This pin joins an actuator's eye, 20 mm wide with a bore of 8.1 mm, to the forked lever that lifts a mower's deck. Measured from the fork's inner face, the fork's plates fill 0 to 6 mm and 33 to 37 mm, both with holes of 8.25 mm, and the eye is centred at 22.5 mm; there are 5 mm of free room beyond each outer face, and a fitter reaches the inner end with a hand tool. Beyond the room at the outer end stands the mower's side wall, with a window through which the pin goes in and out when the deck is at mid-height. It carries up to 1,500 N across its axis, swings slowly in rain and dust, must come out for service, and is needed 1,000 times a year.

Taken as a beam between the middles of the two plates, with all 1,500 N at the eye's middle, the pin sees 1,500 × 19.5 × 12.5 / 32 = 11.4 N m. On a shank of 7.96 that is 231 MPa. C45 carries this; shear is only 18 MPa.

The pin is turned from bar in one set-up, then zinc plated against rain. The shank is 0.04 under 8, which leaves room for the zinc in the eye's bore.

A head of 12, only 2 thick, fits the room outside the fork. At the other end a groove of 6 takes a standard DIN 6799 clip, so the pin comes out without harm. The groove starts 37.9 under the head: the fork's 37 plus 0.9 for paint and weld scatter. Behind it a tail of 2.5 backs the clip. Pushed fully in, the pin stands 4.1 out of the fork, inside the 5 allowed. A chamfer of 0.5 leads it in.

The part in build123d (millimetres):

```python
"""Eye pin. Its head stands on z = 0, the fork's outer face, 37 mm from the inner one; the shank runs inward, toward -z."""

from build123d import *

PLATE = 4
LEAD_IN = 0.5  # chamfer at the mouths of bores and the ends of spigots
ARM_Y, TIE_Y, PUSH_Y = LEVER_SEATS = (211, 230, 250)  # inner faces
CHEEK_Y = 283
PINS = {8: (12, 2, 6, 0.7), 12: (18, 3, 9, 1.1)}  # head, head height, DIN 6799 groove, clip thickness
PIN_UNDER = {8: 0.04, 12: 0.1}
PIN_FLOAT, PIN_TAIL, CLIP_PLAY = 0.9, 2.5, 0.05  # the float takes up plate, weld and paint
EYE_GRIP = CHEEK_Y + PLATE - PUSH_Y
BASE = (Align.CENTER, Align.CENTER, Align.MIN)
TOP = (Align.CENTER, Align.CENTER, Align.MAX)
d = 8
grip = EYE_GRIP

head_d, head, groove_d, clip = PINS[d]
groove, shank = grip + PIN_FLOAT, d - PIN_UNDER[d]
with BuildPart() as pin:
    Cylinder(shank / 2, groove + clip + PIN_TAIL, align=TOP)
    chamfer(pin.edges().group_by(Axis.Z)[0], LEAD_IN)
    Cylinder(head_d / 2, head, align=BASE)
    with BuildSketch(Plane.XY.offset(-groove)):
        Circle(d / 2)
        Circle(groove_d / 2, mode=Mode.SUBTRACT)
    extrude(amount=-clip - CLIP_PLAY, mode=Mode.SUBTRACT)

result = pin.part
```
